Design the part that holds an air cylinder, a 304 tube 32 mm outside and 30 mm inside, on a vacuum valve's flat aluminium bonnet, so that it seals 5.5 bar and comes off for service. With the bonnet's top face as datum, and all on the tube's axis, a 31 mm pilot stands 1.7 mm high, the tube's square end sits at 2 mm, and a 37 × 2.5 mm O-ring seals on the face; four M4 × 32 bolts with 7 mm heads and 0.5 mm washers lie on a 50 mm circle, at 45° to the side port, and need 25.5 mm of their length below the datum. Air parts the joint with 0.55 × π/4 × (42² − 9.97²) = 719 N, the bolts clamp with 2,250 N each, bakes reach 150 °C, valves side by side allow 65 mm across, and the yearly need is 1,500.

Tube and flange become one weldment, so the flange is 304 like the tube, turned from bar and then drilled. Seal face and register are cut together, so the face is square to the bore that centres it.

The bolts set the outline. Their circle plus one head gives 50 + 7 = 57 mm across, and the length left for the flange is 32 − 25.5 − 0.5 = 6 mm.

From above, a 32.1 mm socket 4 mm deep locates the tube for welding and puts its end at 2 mm. Below it, the 31.1 mm bore registers on the pilot.

The O-ring groove runs from 35.4 to 42 mm. Its outer wall matches the ring's outside, so air pressure can't stretch the ring outward. At 1.9 mm deep it squeezes the cord 24%. It leaves 1.65 mm to the socket's diameter and 1.85 mm to the 4.3 mm bolt holes.

The four bolts clamp with 9,000 N against 719 N, so the faces stay shut.

CAD program (FreeCAD, mm):

```python
"""Cylinder flange."""

import math

import FreeCAD as App
import Part
from FreeCAD import Vector

EDGE, PLAY = 0.3, 0.1  # broken edges; play on the diameter in weld sockets and registers
FLANGE_D = 57
BOLT_CIRCLE, BOLTS, BOLT_START = 50, 4, 45
BOLT_HOLE = 4.3
PILOT_D = 31
CYL_FLANGE_T = 6
CYL_D = 32
CYL_FLANGE_BORE = PILOT_D + PLAY
CYL_SOCKET = 4
CYL_GROOVE = (35.4, 42, 1.9)


def circles(piece, *wanted):
    """The circular edges at these (diameter, height) places."""
    return [e for e in piece.Edges if isinstance(e.Curve, Part.Circle) for d, z in wanted
            if abs(2 * e.Curve.Radius - d) < 0.01 and (e.Curve.Center - Vector(0, 0, z)).Length < 0.01]


def ring(bore, d, length):
    """A ring that rises from z = 0."""
    return Part.makeCylinder(d / 2, length).cut(Part.makeCylinder(bore / 2, length))


def bolt_places():
    angles = [math.radians(BOLT_START + i * 360 / BOLTS) for i in range(BOLTS)]
    return [Vector(BOLT_CIRCLE / 2 * math.cos(a), BOLT_CIRCLE / 2 * math.sin(a), 0) for a in angles]


p = ring(CYL_FLANGE_BORE, FLANGE_D, CYL_FLANGE_T)
p = p.cut(Part.makeCylinder((CYL_D + PLAY) / 2, CYL_SOCKET, Vector(0, 0, CYL_FLANGE_T - CYL_SOCKET)))
p = p.cut(ring(*CYL_GROOVE))
p = p.makeChamfer(EDGE, circles(p, (FLANGE_D, 0), (FLANGE_D, CYL_FLANGE_T), (CYL_FLANGE_BORE, 0)))
for place in bolt_places():
    p = p.cut(Part.makeCylinder(BOLT_HOLE / 2, CYL_FLANGE_T, place))

result = p
Part.show(result)
```
